- Carries the brake of a robot joint, so that it can be built on the bench and laid in as one unit.
- Datum: the joint's axis and the flat deck below, z = 0. The deck has M3 threads at 45° and every 90°, on Ø98 and on Ø70. Posts for circuit boards stand on the outer four. Pockets in the deck, Ø5 and 3.5 mm deep, take the guide pins' rivets and the feet of the springs.
- A clutch Ø43 turns in the middle.
- A ring with two catch pins slides up and down on four guide pins (shank Ø3.2) on Ø54, at 45° and every 90°. The catch pins' rivets hang below it at x = ±25.5.
- Four springs Ø4.5 rise from the deck on Ø54, 24° either side of the x axis.
- A U-shaped lever, 60 mm wide, pivots at x = 21.3, z = 7, on pins with Ø2 shanks.
- The solenoid's axis is upright at x = -32 and its foot at z = 17. Its back, 8.5 mm farther out, has M3 threads 7.5 and 22.5 mm up. Its height must adjust by 0.5 mm each way.
- Braking: 3.8 N m about the axis.
- 1,200 a year.

Guide pins, pivots and solenoid must keep their places to one another, so one piece holds them all. Laser cutting and three bends make it from 2 mm S355 without tooling, which suits 1,200 a year; zinc protects it.

The flat part is a Ø64 ring with a Ø46 window, 1.5 mm clear of the clutch all round. Four lugs, 7 mm wide, reach the outer threads, where the board posts clamp them. Four screws on Ø70 hold the ring close to the pins. Shared evenly, braking puts only 3.8 / (4 × 0.027) = 35 N on each guide pin.

Notches at the window's edge let the springs through and clear the catch pins' rivets.

Two ears stand 61 mm apart inside, which leaves the lever 0.5 mm a side. Without relief, the lug beside each ear would join it 0.8 mm past the start of the ear's bend, at y = ±28.5, and the metal would drag or tear there. So a notch 1 mm wide, cut in to y = ±28, parts each ear from its lug. The solenoid's wall rises to z = 47, the full height of its frame. Its holes are slots that allow 0.6 mm each way, to set the catch's gap.

The model, in build123d:

```python
"""Arm preload plate."""

from dataclasses import dataclass
from math import cos, pi, radians, sin
from build123d import *

CLEAR = {2: 2.4, 2.5: 2.9, 3: 3.4, 4: 4.5, 5: 5.5, 6: 6.6, 8: 9, 10: 11}


@dataclass(frozen=True)
class Rear:
    """Brake, encoders and boards behind a motor. Radii, from the joint's axis"""
    tube: float  # centre tube
    tube_wall: float
    stub: float  # end of the wave generator, in the rotor shaft
    seat: float  # rotor shaft in the ratchet
    steady: float  # outside of the tube's bearing
    clutch: float  # clutch plates and linings
    disc: float  # preload plate
    lever: float  # half the lever's width
    push: float  # -x of the solenoid
    ring: float  # encoder rings
    ring_bore: float  # inner edge of their magnet
    pole: float  # width of a pole on their master track
    rows: float  # from there to the nonius track
    pillars: float
    angles: tuple  # of the pillars, from the x axis
    lugs: tuple  # angles at which the preload plate's lugs leave its ring
    screws: float  # circle of four more screws in long lugs, or 0
    board: float
    sink: float  # half the heat bridge's width
    relief: float  # depth of the notch in it, under the motor's socket
    clip: float  # thickness of the circlip, DIN 471
    groove: float

    neck = property(lambda k: k.clutch - 0.5)  # the rotor shaft's shoulder, under the friction spring
    root = property(lambda k: k.clutch + 1)  # ratchet
    tip = property(lambda k: k.root + 5.3)
    pins = property(lambda k: k.root + 3)  # circle of the catch pins
    window = property(lambda k: k.clutch + 1.5)  # bore of the deck and the preload plate
    guides = property(lambda k: k.window + 4)  # circle of the guide pins and springs
    pivot = property(lambda k: k.push * CATCH_LIFT / (STROKE - CATCH_LIFT))  # x of the lever's pivot; its toes press at x = 0
    track = property(lambda k: POLE_PAIRS * k.pole / pi)  # the master track


ARM = Rear(tube=10, tube_wall=1.5, stub=14.5, seat=17.5, steady=13.5, clutch=21.5, disc=32, lever=30, push=32, ring=23, ring_bore=14, pole=2, rows=4,
           pillars=49, angles=(45, 135, 225, 315), lugs=(45, 135, 225, 315), screws=35, board=53, sink=17, relief=0, clip=1.5, groove=16.5)
PRELOAD_T, SLIDE_T, LEVER_T = 2, 1.2, 1
POCKET_D = 5
CATCH_LIFT = 2
PIVOT_Z = 7
PIVOT_PLAY = 0.5
EAR_W = 6
EAR_NOTCH, EAR_NOTCH_DEEP = 1, 0.5  # bend relief between ear and lug: width, and depth behind the bend's start
RIVET_HEAD = 0.6


@dataclass(frozen=True)
class Pin:
    """A pin whose shoulder stands on a plate, and whose shank is riveted behind it. Diameters and lengths"""
    body: float
    length: float
    head: float
    head_t: float
    shank: float
    plate: float


GUIDE = Pin(body=4, length=SLIDE_T + CATCH_LIFT, head=5.5, head_t=0.8, shank=3.2, plate=PRELOAD_T)
CATCH = Pin(body=5, length=3, head=5, head_t=0, shank=4, plate=SLIDE_T)
PIVOT = Pin(body=2.6, length=PIVOT_PLAY + LEVER_T + 0.3, head=3.8, head_t=0.6, shank=2, plate=PRELOAD_T)
LEVER_TOP = 11
LUG_W = 7
STROKE = 5
PLUNGER_HEAD = 1
COIL_L = 30
COIL_W = 16
COIL_AXIS = 8.5
COIL_HOLES = (7.5, 22.5)
COIL_SET = 0.6  # each way in the bracket's slots, to set the catch's gap
COIL_Z = LEVER_TOP + PLUNGER_HEAD + STROKE
POLE_PAIRS = 32


def polar(r, angle):
    return r * cos(radians(angle)), r * sin(radians(angle))


def circle_of(r, n, start=0):
    return [polar(r, start + 360 * k / n) for k in range(n)]


def rounds(r, z0, z1, at=((0, 0),), plane=Plane.XY, mode=Mode.ADD):
    """Cylinders from z0 to z1 above a plane, in the part being built."""
    with BuildSketch(plane.offset(z0)) as circles:
        with Locations(*at):
            Circle(r)
    return extrude(circles.sketch, z1 - z0, mode=mode)


def holes(d, z0, z1, at=((0, 0),), plane=Plane.XY):
    return rounds(d / 2, z0, z1, at, plane, Mode.SUBTRACT)


def pillars(k):
    return [polar(k.pillars, a) for a in k.angles]


def plate_screws(k):
    return [polar(k.screws, a) for a in k.angles if k.screws]


def guide_pins(k):
    return circle_of(k.guides, 4, 45)


def brake_springs(k):
    """One at each side of each catch pin."""
    return circle_of(k.guides, 2, 24) + circle_of(k.guides, 2, -24)


def catch_pins(k):
    return circle_of(k.pins, 2)


def bend(plane, width, t):
    """A quarter bend of radius t about the plane's z, between its x and y, in the part being built."""
    with BuildSketch(plane) as section:
        Circle(2 * t)
        Circle(t, mode=Mode.SUBTRACT)
        Rectangle(2 * t, 2 * t, align=Align.MIN, mode=Mode.INTERSECT)
    extrude(section.sketch, width / 2, both=True)


def preload_roots(k):
    """Where the bends of the pivot ears (y) and of the solenoid's bracket (-x) begin."""
    return k.lever + PIVOT_PLAY - PRELOAD_T, k.push + COIL_AXIS - PRELOAD_T


def preload_outline(k):
    """The part of the preload plate that stays flat."""
    ear, bracket = preload_roots(k)
    with BuildSketch() as outline:
        Circle(k.disc)
        for a, at in zip(k.lugs, pillars(k)):
            root = Vector(polar(k.disc - 2, a))
            SlotCenterPoint((root + Vector(at)) / 2, at, LUG_W)
        notch = ear - EAR_NOTCH_DEEP + EAR_W / 2
        with Locations(*[(k.pivot + EAR_NOTCH / 2, side * notch) for side in (1, -1)]):  # cut from the lugs before the ears are added
            Rectangle(EAR_W + EAR_NOTCH, EAR_W, mode=Mode.SUBTRACT)
        with Locations((k.pivot, 0)):
            Rectangle(EAR_W, 2 * ear)
        Rectangle(bracket, COIL_W, align=(Align.MAX, Align.CENTER))
        Circle(k.window, mode=Mode.SUBTRACT)
        with Locations(*pillars(k), *plate_screws(k)):
            Circle(CLEAR[3] / 2, mode=Mode.SUBTRACT)
        for width, where in ((POCKET_D, brake_springs(k)), (CATCH.shank + 2 * RIVET_HEAD + 0.8, catch_pins(k))):  # notches for springs and rivets
            for at in where:
                SlotCenterPoint(0.8 * Vector(at), at, width, mode=Mode.SUBTRACT)
    return outline.sketch


k = ARM

ear, bracket = preload_roots(k)
with BuildPart() as plate:
    extrude(preload_outline(k), PRELOAD_T)
    holes(GUIDE.shank, 0, PRELOAD_T, guide_pins(k))
    for side in (1, -1):
        bend(Plane((k.pivot, side * ear, 2 * PRELOAD_T), x_dir=(0, 0, -1), z_dir=(side, 0, 0)), EAR_W, PRELOAD_T)
        with BuildSketch(Plane.XZ.offset(side * (ear + 1.5 * PRELOAD_T))) as tab:
            with Locations((k.pivot, PIVOT_Z)):
                Rectangle(EAR_W, PIVOT_Z - 2 * PRELOAD_T, align=(Align.CENTER, Align.MAX))
                Circle(EAR_W / 2)
                Circle(PIVOT.shank / 2, mode=Mode.SUBTRACT)
        extrude(tab.sketch, PRELOAD_T / 2, both=True)
    bend(Plane((-bracket, 0, 2 * PRELOAD_T), x_dir=(0, 0, -1), z_dir=(0, 1, 0)), COIL_W, PRELOAD_T)
    with BuildSketch(Plane.YZ.offset(-bracket - 2 * PRELOAD_T)) as wall:
        with Locations((0, 2 * PRELOAD_T)):
            Rectangle(COIL_W, COIL_Z + COIL_L - 2 * PRELOAD_T, align=(Align.CENTER, Align.MIN))
        with Locations(*[(0, COIL_Z + z) for z in COIL_HOLES]):
            SlotCenterToCenter(2 * COIL_SET, CLEAR[3], rotation=90, mode=Mode.SUBTRACT)
    extrude(wall.sketch, PRELOAD_T)

result = plate.part
```
